Design the tip that centres an M3 screw on the bit of an automatic screwdriver.

- It fits the end of a sliding sleeve, 11 mm outside, with an M9 x 0.5 thread 6 mm deep.
- The bit has a round 6 mm blade and turns at 300 rpm inside the tip. It ends 8.5 mm beyond the sleeve's end face.
- Screw heads are up to 5.6 mm in diameter. The tip comes down over them in a presenter, with small errors of position, and must hold them upright on the bit.
- A magnet behind the bit holds the screw; the tip must not attract it.
- Screws sit in pockets 13 mm wide.
- An operator removes the tip with bare fingers to change the bit.
- 600 a year, plus spares.

The bore has to suit two things, a 5.6 mm head and a 6 mm blade. At 6.1 mm the blade turns freely and the head can shift only 0.25 mm from the centre. A chamfer of about 1 mm at the mouth leads the head in when the robot is slightly off.

Below the sleeve the tip is 10.5 mm long, so its mouth stands 2 mm past the bit and takes hold of the head round its rim. It keeps the sleeve's 11 mm diameter to enter the same pockets.

The M9 x 0.5 neck is 5 mm long and has a groove 1.1 mm wide at its root, which lets the shoulder seat squarely. The fine pitch leaves about 1 mm of wall at the groove. Nothing pulls on the tip, but as a screw is driven, the turning bit and head drag it in the direction that unscrews it. Even 20 N sideways, at a friction of 0.2 and a radius of 3 mm, gives only 12 N mm, against the 100 or so that bare fingers put on, so finger-tightening is enough.

It is turned from brass C360, which is not magnetic, and nickel-plated outside. Common bright nickel is magnetic, so the plating must be electroless nickel with at least 11% phosphorus, which is not.

The part in CadQuery (millimetres):

```python
"""Screw finder. The sleeve's tip centres the screw's head on the bit. It is unscrewed by hand; with the sleeve pushed back, 16 mm of the bit are then free to pull on.

z is counted upward from a point in the robot's wrist: the sleeve's end face lies at -275.5, and the tip's mouth, which looks down, at -286."""

import cadquery as cq

EDGE = 0.3  # lead-in on every turned edge
SLEEVE_R, TIP_Z = 5.5, -286
SLEEVE_END, FINDER_THREAD, FINDER_BORE = -275.5, (9, 5), 6.1  # the finder takes the 5.6 head of an M3 screw to ISO 7045

FINDER_RELIEF = (FINDER_THREAD[0] / 2 - 0.4, 1.1)  # root radius, width

bore, neck, top = FINDER_BORE / 2, FINDER_THREAD[0] / 2, SLEEVE_END + FINDER_THREAD[1]
root, width = FINDER_RELIEF
mouth = 0.4 * (SLEEVE_R - bore)  # the mouth's wider lead-in
sleeve_edge, thread_edge = 0.1, 0.4

# half section in (r, z), turned about the z axis
finder = (
    cq.Workplane("XZ")
    .polyline([
        (bore, TIP_Z + mouth),
        (bore + mouth, TIP_Z),
        (SLEEVE_R - EDGE, TIP_Z),
        (SLEEVE_R, TIP_Z + EDGE),
        (SLEEVE_R, SLEEVE_END - sleeve_edge),
        (SLEEVE_R - sleeve_edge, SLEEVE_END),
        (root, SLEEVE_END),
        (root, SLEEVE_END + width),
        (neck, SLEEVE_END + width),
        (neck, top - thread_edge),
        (neck - thread_edge, top),
        (bore + EDGE, top),
        (bore, top - EDGE),
    ])
    .close()
    .revolve(360, (0, 0, 0), (0, 1, 0))
)

result = finder
```
